Upper shell of a toy truck: forward cab, rear deck, and a bay for four button cells, 11.6x5.4 mm. Millimetres; x rearward from the middle axle, y from the centre, z from the floor.

Hull: rim at z 16.7, with 1.7 holes at x -25.8 and -5.6, y ±13.3. Screws 1.7x6 from below at (-31.4, 0), seat z 16.7, and (27.9, ±6.5), seat z 12.4.
Cells: flat, at x 6.5 and 19.5, y ±7.5, undersides z 18.5, on 0.2 strips with 1.3 holes at (10.9, ±1.9), (16.6, 0) and (22.4, 0). Solder tabs, 2 wide, leave forward at y ±7.5. Gearbox top: z 17.4.
Lid: 40.9x28.2x1.1, from x -13.3, flush at z 25.7. Screw 1.7 at (-8.4, 0), seat z 23.2; tongue 8.4x1.2 hooks under the deck to x 29.5. Springs lift it with 5.6 N.
Tracks: x ±25.3, outside y 13.3, up to z 14.6.

Plan limit 80x40. Indoor play; 200,000 yearly.

The shell is one ABS injection moulding with 1.2 mm walls. The core forms the inside and three slides form the face and both sides, so windows, seams and lamps come as shallow relief without extra pieces. The rear deck on both sides of the tongue's pocket and the tanks on the left side are cored from below to about 1.2 mm: solid, they would be 3.5 mm and 2.5 to 3.3 mm thick, and would sink. The small tank is so narrow that its hollow leaves 0.8 mm at each end. The bay's sides are 1.6 to 1.8 mm. The bosses of the hull's screws stay solid above their pilots, 3.7 mm across under the rear deck and 3.9 mm under the roof, so a sink can show over them.

Between gearbox and strips there is 0.9 mm, and all of it becomes the bay's floor. Each cell gets a 12 mm seat. Partitions 1 mm thick and 2.8 mm high keep the cans apart, and a plus or minus in each seat shows which pole lies down. Studs of 1.2 mm pass through the strips and are melted over. The tab slots lean 3 degrees, because core and cavity close on each other there.

Four 1.5 mm pegs locate the shell in the hull's holes. The screws cut their own thread in 1.35 mm pilots, 5.7 mm deep. The lid's seat has 0.1 mm of gap all round, and a pocket under the rear deck takes its tongue, so one screw is enough against the springs. Arches cut through the sides clear the tracks.

CAD program (build123d, mm):

```python
"""Body, drawn with its studs melted over the strips; make_body(False) gives it as moulded."""

from functools import cache
from math import atan2, degrees, dist, radians, tan
from build123d import *

WALL = 1.2
THIN = 1.0
RIB = 0.9
DRAFT = 0.7
LEAD = 0.2  # lead-in of small holes and pegs
FILLET = 0.3
CORNER = 0.5  # inside corners between walls
SHUT_OFF = 3  # the lean of an opening in which the mould's halves close on each other
GATE_STUB = 0.5
RELIEF = 0.25  # depth of windows and seams
SEAM = 0.35
SIDES = (-1, 1)
PILOT_D = 1.35
PILOT_DEPTH = 5.7
BOSS_D = 3.4
TUB_TOP = 16.7
TUB_LOW_TOP = 11.3
LEDGE_T = 1.4
FRONT_SCREW = (-31.4, 0)
REAR_SCREWS = [(27.9, s * 6.5) for s in SIDES]
LUG_T = 1.1
LOCATOR_XS, LOCATOR_Y = (-25.8, -5.6), 13.3  # the body's pegs in the hull's rim
LOCATORS = [(x, s * LOCATOR_Y) for x in LOCATOR_XS for s in SIDES]
PEG_D = 1.5
CAB_ROWS = [(8.4, -36.3, 17.35, -12.4), (23.1, -36.1, 17.15, -13.3), (37.3, -34.1, 16.7, -14.7)]
SILL, WAIST, ROOF = (row[0] for row in CAB_ROWS)
CAB_BOW, CAB_CORNER, CAB_BACK_CORNER, ROOF_EDGE = 1.5, 2.2, 1.5, 1.5
BUMPER_TOP, BUMPER_PROUD, REAR_BUMPER_PROUD, LIP_W, LIP_PROUD = 12.2, 0.6, 0.5, 1.2, 0.35
FRONT_ARCH = [(-28.4, SILL), (-26.3, 13.9), (-21, 16.2)]
REAR_ARCH = [(20, TUB_TOP), (24, 15.2), (25.8, 11.8), (26.7, 9.3)]
DOOR_WINDOW = [(-30.3, 34.2), (-22, 34.2), (-21.7, 27.3), (-24.4, 27.1), (-26.4, 24.6), (-30.8, 24.4)]
QUARTER_WINDOW = [(-19.6, 34.2), (-16.3, 34.2), (-15.8, 26.1), (-18.3, 26.1), (-19.3, 27.5)]
DOOR = [(-32.2, 12.6), (-32.2, WAIST), (-31.2, 35.3), (-20.8, 35.3), (-20.5, 27), (-19, 24.5), (-19, 17.9)]
QUARTER, WAISTLINE = [DOOR[3], (-15.8, 35.3)], [(-37, WAIST), (-15, WAIST)]
WINDSCREEN, WINDSCREEN_Z = (29, 12.2), 29.9
WIPER_Y, WIPER_D = 8.5, 0.9
GRILLE = [(5, 18.8), (8.5, 20), (8.5, 21.2)]  # width, height
PLATE, PLATE_Z = (10, 4.6), 15.5
LAMPS, LAMP_H, LAMP_Z = [(10.7, 3.4), (14.1, 2.8)], 3, 15.3  # y, width
HATCH, HATCH_H = ((-31, -18.2), (-1.6, 11)), 0.7
ROOF_LINES, ROOF_LINE_X = (2.2, 7, 12.4), (-32, -16.4)
DECK, DECK_Y, DECK_BACK, DECK_BOW, DECK_SILL = 25.7, 15.4, 31.5, 0.7, REAR_ARCH[-1][1]
TANK_Z, TANK_Y, SMALL_TANK, LARGE_TANK, STRAPS = (17, 22.4), 16.8, (-10.9, -8.6), (-7, 2.2), (-5.5, 0.8)
TANK_HOLLOWS = [((-10.1, -9.4), (-15.4, -13.9)), ((-5.8, -0.8), (-15.6, -13.9)), ((-2, 1), (-15.55, -14.7))]  # x, y; open below, so that the core draws; the last one passes outside the cell bay
COVER_X, COVER_Y, COVER_T, COVER_GAP = (-13.3, 27.6), 14.1, 1.1, 0.1
COVER_Z = DECK - COVER_T
COVER_SCREW = (-8.4, 0)
WELL_DEPTH = 1.5
WELL_FOOT = DECK - WELL_DEPTH - THIN
TONGUE_Y, TONGUE_X = 4.2, (24.8, 29.5)  # the lid's tongue, which reaches 1.8 under the deck; its end is gated, and has room for the stub
TURRET_X = 13
CELL_SEAT, CELL_Y, PARTITION_H = 12, 7.5, 2.8
CELL_PITCH = CELL_SEAT + THIN  # a partition keeps the cans apart
CELL_XS = [TURRET_X + s * CELL_PITCH / 2 for s in SIDES]
CELLS = [(CELL_XS[0], -CELL_Y, -1), (CELL_XS[1], -CELL_Y, 1), (CELL_XS[1], CELL_Y, -1), (CELL_XS[0], CELL_Y, 1)]
BAY_X, BAY_Y, BAY_FLOOR, BAY_UNDER = (CELL_XS[0] - CELL_SEAT / 2, CELL_XS[1] + CELL_SEAT / 2), CELL_Y + CELL_SEAT / 2, 18.3, 17.4
DIVIDER_Y = CELL_Y - CELL_SEAT / 2
SIGN, SIGN_Y, SIGN_H = (3, 0.6), 11.2, 0.15  # the polarity marks in the seats
STRIP_T = 0.2
BRIDGE_STUDS = 5.8
TERMINAL_STUD = (10.9, 1.9)
TAB_W = 2
TAB_END = -3.6
STAKE_D = 1.2
STAKE_HEAD_D = 2
STAKE_HEAD_H = 0.7
REST_DRAFT = 0.55


def about(middle, size):
    return (middle - size / 2, middle + size / 2)


def both(half):
    return (-half, half)


def mirrored(span, s):
    return tuple(sorted(s * v for v in span))


def sided(point, s):
    return (point[0], s * point[1])


def lean(height, draft=DRAFT):
    return abs(height) * tan(radians(draft))


def rectangle(x, y, z, r=0):
    with BuildSketch(Plane.XY.offset(z)) as sketch:
        with Locations((sum(x) / 2, sum(y) / 2)):
            Rectangle(x[1] - x[0], y[1] - y[0])
        if r:
            fillet(sketch.vertices(), r)
    return sketch.sketch


def outline(corners, plane, r=0):
    """A polygon; a corner's third number, or r, rounds it."""
    with BuildSketch(plane) as sketch:
        with BuildLine():
            Polyline([c[:2] for c in corners], close=True)
        make_face()
        for c in corners:
            if radius := (c[2] if len(c) > 2 else r):
                fillet(sketch.vertices().sort_by_distance((*c[:2], 0))[0], radius)
    return sketch.sketch


def block(x, y, z, draft=0, r=0, mode=Mode.ADD):
    """A pad or pocket from its root z[0] to its tip z[1], toward which it narrows by the draft."""
    less = lean(z[1] - z[0], draft)
    tip = rectangle((x[0] + less, x[1] - less), (y[0] + less, y[1] - less), z[1], r and max(r - less, r / 2))
    return loft([rectangle(x, y, z[0], r), tip], ruled=True, mode=mode)


def turned(profile, plane, mode=Mode.ADD):
    """Revolves (radius, height) corners about the plane's normal."""
    section = Plane(plane.origin, x_dir=plane.x_dir, z_dir=-plane.y_dir)
    return revolve(outline(profile, section), Axis(plane.origin, plane.z_dir), mode=mode)


def upright(at):
    return Plane((*at, 0), x_dir=(1, 0, 0), z_dir=(0, 0, 1))


def post(plane, d, z, draft=0, tip=0, mode=Mode.ADD):
    """A round boss from its root z[0] to its end z[1], with a chamfer at the end."""
    r, way = d / 2 - lean(z[1] - z[0], draft), 1 if z[1] > z[0] else -1
    end = [(r, z[1] - way * tip), (r - tip, z[1])] if tip else [(r, z[1])]
    return turned([(0, z[0]), (d / 2, z[0]), *end, (0, z[1])], plane, mode)


def bore(plane, d, z, lead=LEAD, draft=0):
    """A hole from its mouth z[0], where it has a lead-in, to z[1]."""
    way = 1 if z[1] > z[0] else -1
    mouth = [(d / 2 + lead, z[0]), (d / 2, z[0] + way * lead)] if lead else [(d / 2, z[0])]
    return turned([(0, z[0]), *mouth, (d / 2 - lean(z[1] - z[0], draft), z[1]), (0, z[1])], plane, Mode.SUBTRACT)


def level(edges, z):
    """Those of the edges that lie at that height."""
    return edges.filter_by(lambda e: all(abs((e @ u).Z - z) < 0.01 for u in (0, 0.5, 1)))


def pilot(at, mouth, way):
    """The hole in which a screw cuts its own thread."""
    return bore(upright(at), PILOT_D, (mouth, mouth + way * PILOT_DEPTH), draft=DRAFT)


def stake(at, z, way, staked):
    """A stud through a contact, its end melted to a head or, if not staked, straight as moulded."""
    under = z + way * STRIP_T
    if staked:
        post(upright(at), STAKE_D, (z, under))
        post(upright(at), STAKE_HEAD_D, (under, under + way * STAKE_HEAD_H))
    else:
        post(upright(at), STAKE_D, (z, under + way * STAKE_HEAD_H * (STAKE_HEAD_D / STAKE_D) ** 2))


def cab_plan(z, nose, half, back, grow):
    nose, half, back = nose - grow, half + grow, back + grow
    with BuildSketch(Plane.XY.offset(z)) as plan:
        with BuildLine():
            ThreePointArc((nose + CAB_BOW, half), (nose, 0), (nose + CAB_BOW, -half))
            Polyline((nose + CAB_BOW, -half), (back, -half), (back, half), (nose + CAB_BOW, half))
        make_face()
        fillet(plan.vertices().group_by(Axis.X)[0], CAB_CORNER + grow)
        fillet(plan.vertices().group_by(Axis.X)[-1], CAB_BACK_CORNER + grow)
    return plan.sketch


@cache
def cab_skin(grow=0):
    """The cab's outside, grown or shrunk; a shrunk one reaches below the sill."""
    low, waist, roof = CAB_ROWS
    with BuildPart() as cab:
        loft([cab_plan(SILL - (grow < 0), *low[1:], grow), cab_plan(*waist, grow), cab_plan(ROOF + grow, *roof[1:], grow)], ruled=True)
        fillet(cab.faces().sort_by(Axis.Z)[-1].edges(), ROOF_EDGE + grow)
    return cab.part


def on_cab(sketch, reach, height):
    """What the sketch, drawn out by reach both ways, raises on the cab or (height below zero) sinks into it."""
    with BuildPart() as relief:
        extrude(sketch, amount=reach, both=True)
        add(cab_skin(height), mode=Mode.INTERSECT if height > 0 else Mode.SUBTRACT)
    return relief.part


def front_arch(grow, back):
    """The opening over the track's front end, out to x = back."""
    foot, knee, crown = FRONT_ARCH
    foot, knee, crown = (foot[0] - grow, foot[1]), (knee[0] - 0.7 * grow, knee[1] + 0.7 * grow), (crown[0], crown[1] + grow)
    with BuildSketch(Plane.XZ) as arch:
        with BuildLine():
            ThreePointArc(foot, knee, crown)
            Polyline(crown, (back, crown[1]), (back, 0), (foot[0], 0), foot)
        make_face()
    return arch.sketch


def cab_side():
    """Windows and door seams, and the waistline, which also runs round the front."""
    with BuildSketch(Plane.XZ) as side:
        for window in (DOOR_WINDOW, QUARTER_WINDOW):
            add(outline(window, Plane.XY, 0.5))
        for a, b in (pair for line in (DOOR, QUARTER, WAISTLINE) for pair in zip(line, line[1:])):
            with Locations(((a[0] + b[0]) / 2, (a[1] + b[1]) / 2)):
                Rectangle(dist(a, b) + SEAM / 2, SEAM, rotation=degrees(atan2(b[1] - a[1], b[0] - a[0])))
    return side.sketch


def deck_block(less, top):
    """The deck from inside the cab to its bowed back, or the room less inside it."""
    front = CAB_ROWS[0][3] - 4 - less
    with BuildPart() as deck:
        for z in (DECK_SILL, top):
            half, back = (size - less - lean(z - DECK_SILL) for size in (DECK_Y, DECK_BACK))
            with BuildSketch(Plane.XY.offset(z)) as plan:
                with BuildLine():
                    ThreePointArc((back - DECK_BOW, -half), (back, 0), (back - DECK_BOW, half))
                    Polyline((back - DECK_BOW, half), (front, half), (front, -half), (back - DECK_BOW, -half))
                make_face()
                fillet(plan.vertices().group_by(Axis.X)[-1], max(1.5 - less, CORNER + 0.1))
        loft(ruled=True)
    return deck.part


def deck_room():
    """The room under the deck, round the cell bay."""
    with BuildPart() as room:
        add(deck_block(WALL, WELL_FOOT - THIN))
        block((BAY_X[0] - WALL, BAY_X[1] + WALL), both(DECK_Y), (WELL_FOOT, BAY_UNDER), DRAFT, mode=Mode.SUBTRACT)
        fillet(level(room.edges(), WELL_FOOT - THIN) + level(room.edges(), BAY_UNDER).filter_by(lambda e: abs(e.center().Y) > BAY_Y), CORNER)
    return room.part


def rear_core():
    """The hollows under the rear deck, from the rear screws' bosses to the sides; they pass under and behind the seat of the cover."""
    foot, seat, top = WELL_FOOT - THIN - CORNER - 0.1, COVER_Z - WALL, DECK - WALL
    front, step = BAY_X[1] + WALL, COVER_X[1] + COVER_GAP + THIN
    side = [(front, foot), (front + lean(seat - foot), seat, FILLET), (step, seat), (step + lean(top - seat), top, FILLET), (DECK_BACK, top), (DECK_BACK, foot)]
    with BuildPart() as core:
        add(deck_block(WALL + 0.05, DECK))  # just inside the room's walls, so that the core draws
        extrude(outline(side, Plane.XZ), amount=DECK_Y, both=True, mode=Mode.INTERSECT)
        block((BAY_X[1], DECK_BACK), both(REAR_SCREWS[1][1] + BOSS_D / 2 + 0.2), (TUB_TOP, DECK), -DRAFT, mode=Mode.SUBTRACT)
    return core.part


def cell_bay():
    """The room of the four cells, less the partition between the front and the rear ones."""
    with BuildPart() as bay:
        block(BAY_X, both(BAY_Y), (BAY_FLOOR, COVER_Z), -DRAFT)
        fillet(bay.edges().filter_by(lambda e: e.center().Z < COVER_Z - 1), CORNER)
        block(about(TURRET_X, THIN), both(BAY_Y + 0.3), (BAY_FLOOR, BAY_FLOOR + PARTITION_H), mode=Mode.SUBTRACT)
        fillet(level(bay.edges(), BAY_FLOOR).filter_by(lambda e: abs(e.center().X - TURRET_X) < THIN), FILLET)
    return bay.part


def tank(x, y, edge):
    with BuildPart() as drum:
        block(x, (-y, WALL / 2 - DECK_Y), TANK_Z)
        fillet(drum.edges().filter_by(lambda e: e.center().Y < WALL / 4 - DECK_Y), edge)
    return drum.part


def tab_slot(s):
    """The way down through the deck and the bay's front wall for a terminal's tab."""
    with BuildPart() as slot:
        block((TAB_END - 0.3, BAY_X[0] + CORNER + 0.1), about(s * CELL_Y, TAB_W + 0.3), (BAY_FLOOR, COVER_Z), -SHUT_OFF)
    return slot.part


@cache
def make_body(staked=True):
    nose, cab_back, wide = CAB_ROWS[0][1], CAB_ROWS[0][3], CAB_ROWS[0][2] + 2
    face = Plane.YZ.offset(nose - 1)
    with BuildPart() as body:
        # Cab, bumpers, wheel arch lip and deck
        add(cab_skin())
        steps = [(SILL, BUMPER_PROUD - 0.3), (SILL + 0.5, BUMPER_PROUD), (BUMPER_TOP - 0.5, BUMPER_PROUD), (BUMPER_TOP + 0.2, -0.3)]
        loft([cab_plan(z, *CAB_ROWS[0][1:3], cab_back - 3, grow) for z, grow in steps], ruled=True)
        add(on_cab(front_arch(LIP_W, cab_back - 1.2), wide, LIP_PROUD))
        add(deck_block(0, DECK))
        fillet(body.edges().filter_by_position(Axis.Z, DECK - 0.01, DECK + 0.01).filter_by(lambda e: e.center().X > 0), 0.3)
        with Locations((REAR_BUMPER_PROUD + RELIEF, 0)):
            add(deck_block(RELIEF, BUMPER_TOP))

        # Windows, seams and the face
        add(on_cab(cab_side(), wide, -RELIEF), mode=Mode.SUBTRACT)
        with BuildSketch(face, mode=Mode.PRIVATE) as sunk:
            with Locations((0, WINDSCREEN_Z)):
                RectangleRounded(*WINDSCREEN, 0.6)
            for width, z in GRILLE:
                with Locations((0, z)):
                    SlotOverall(width, 0.5)
        add(on_cab(sunk.sketch, 6, -RELIEF), mode=Mode.SUBTRACT)
        with BuildSketch(face, mode=Mode.PRIVATE) as raised:
            with Locations((0, PLATE_Z)):
                RectangleRounded(*PLATE, 0.5)
            for s in SIDES:
                for y, width in LAMPS:
                    with Locations((s * y, LAMP_Z)):
                        RectangleRounded(width, LAMP_H, 0.3)
                with Locations((s * WIPER_Y, WAIST + SEAM)):
                    Circle(WIPER_D / 2)
        add(on_cab(raised.sketch, 6, LIP_PROUD))

        # Roof and tanks
        for y in (s * y for y in ROOF_LINES for s in SIDES):
            block(ROOF_LINE_X, about(y, 0.7), (ROOF, ROOF - 0.2), 40, mode=Mode.SUBTRACT)
        block(*HATCH, (ROOF - RELIEF, ROOF + HATCH_H), 40, r=1.6)
        add(tank(SMALL_TANK, TANK_Y - 0.2, 0.9))
        add(tank(LARGE_TANK, TANK_Y, 0.8))
        for x in STRAPS:
            block(about(x, SEAM), (-wide, RELIEF - TANK_Y), TANK_Z, mode=Mode.SUBTRACT)

        # Hollow, and the openings over the tracks
        add(cab_skin(-WALL), mode=Mode.SUBTRACT)
        add(deck_room(), mode=Mode.SUBTRACT)
        add(rear_core(), mode=Mode.SUBTRACT)
        for x, y in TANK_HOLLOWS:
            block(x, y, (TUB_TOP - 0.1, TANK_Z[1] - WALL), DRAFT, mode=Mode.SUBTRACT)
        extrude(front_arch(0, 0), amount=wide, both=True, mode=Mode.SUBTRACT)
        with BuildSketch(Plane.XZ):
            with BuildLine():
                ThreePointArc(*REAR_ARCH[:3])
                Polyline(*REAR_ARCH[2:], (REAR_ARCH[3][0], 0), (cab_back - 5, 0), (cab_back - 5, TUB_TOP), REAR_ARCH[0])
            make_face()
        extrude(amount=DECK_Y + 0.2, both=True, mode=Mode.SUBTRACT)

        # Cell bay, the seat of the cover and the pocket of its tongue
        block((COVER_X[0] - COVER_GAP, COVER_X[1] + COVER_GAP), both(COVER_Y + COVER_GAP), (COVER_Z, DECK), r=0.6, mode=Mode.SUBTRACT)
        add(cell_bay(), mode=Mode.SUBTRACT)
        block((COVER_X[0], BAY_X[0] - WALL), both(BAY_Y), (WELL_FOOT, COVER_Z), r=0.5, mode=Mode.SUBTRACT)
        block((BAY_X[1] + WALL, TONGUE_X[1] + GATE_STUB), both(TONGUE_Y + 0.3), (WELL_FOOT - THIN - CORNER - 0.1, COVER_Z), mode=Mode.SUBTRACT)
        block((BAY_X[1] - 0.5, BAY_X[1] + WALL), both(TONGUE_Y + 0.3), (WELL_FOOT, COVER_Z), mode=Mode.SUBTRACT)

        # Dividers, polarity marks, and the contacts' slots and studs
        for x in CELL_XS:
            block(about(x, THIN), both(DIVIDER_Y), (BAY_FLOOR, BAY_FLOOR + PARTITION_H))
        with BuildSketch(Plane.XY.offset(BAY_FLOOR)):
            for x, y, pole in CELLS:
                with Locations((x, y / CELL_Y * SIGN_Y)):
                    Rectangle(*SIGN)
                    if pole > 0:
                        Rectangle(*SIGN, rotation=90)
        extrude(amount=SIGN_H)
        for s in SIDES:
            add(tab_slot(s), mode=Mode.SUBTRACT)
            stake(sided(TERMINAL_STUD, s), BAY_FLOOR, 1, staked)
            stake((CELL_XS[1] + s * BRIDGE_STUDS / 2, 0), BAY_FLOOR, 1, staked)

        # Screw bosses and locating pegs
        post(upright(COVER_SCREW), BOSS_D + 0.2, (WELL_FOOT - THIN, WELL_FOOT - PILOT_DEPTH - THIN), DRAFT)
        fillet(level(body.edges(Select.LAST), WELL_FOOT - THIN), CORNER)
        pilot(COVER_SCREW, WELL_FOOT, -1)
        post(upright(FRONT_SCREW), BOSS_D, (TUB_TOP, ROOF - THIN), -DRAFT)
        rib = [(FRONT_SCREW[0], TUB_TOP + 2), (nose + 0.8, TUB_TOP + 2), (nose + 0.9, WAIST), (CAB_ROWS[2][1] + 0.9, ROOF - WALL - 0.1), (FRONT_SCREW[0], ROOF - THIN)]
        with BuildPart(mode=Mode.PRIVATE) as web:
            block((nose, FRONT_SCREW[0] + 0.5), both(RIB / 2), (TUB_TOP, ROOF), -DRAFT)
            extrude(outline(rib, Plane.XZ), amount=1, both=True, mode=Mode.INTERSECT)
        add(web.part)
        pilot(FRONT_SCREW, TUB_TOP, 1)
        for x, y in REAR_SCREWS:
            foot = TUB_LOW_TOP + LUG_T
            post(upright((x, y)), BOSS_D, (foot, WELL_FOOT), -DRAFT)
            block((x, DECK_BACK - THIN), about(y, 2.6), (foot, WELL_FOOT), -DRAFT)
            pilot((x, y), foot, 1)
        for s in SIDES:
            with BuildPart(mode=Mode.PRIVATE) as pillar:
                post(upright((LOCATOR_XS[0], s * LOCATOR_Y)), PEG_D + 0.1, (TUB_TOP, ROOF), -REST_DRAFT)
                block(about(LOCATOR_XS[0], RIB), mirrored((LOCATOR_Y, wide), s), (TUB_TOP, ROOF), -REST_DRAFT)
                add(cab_skin(-WALL / 2), mode=Mode.INTERSECT)
            add(pillar.part)
            fillet(body.edges(Select.NEW).filter_by(lambda e: e.center().Z > TUB_TOP + 1), FILLET)
            block(about(LOCATOR_XS[1], 1.8), mirrored((LOCATOR_Y - 0.9, DECK_Y - THIN + 0.2), s), (TUB_TOP, WELL_FOOT - THIN), -DRAFT)
        for at in LOCATORS:
            post(upright(at), PEG_D, (TUB_TOP, TUB_TOP - LEDGE_T), tip=0.3)
    return body.part


result = make_body()
```
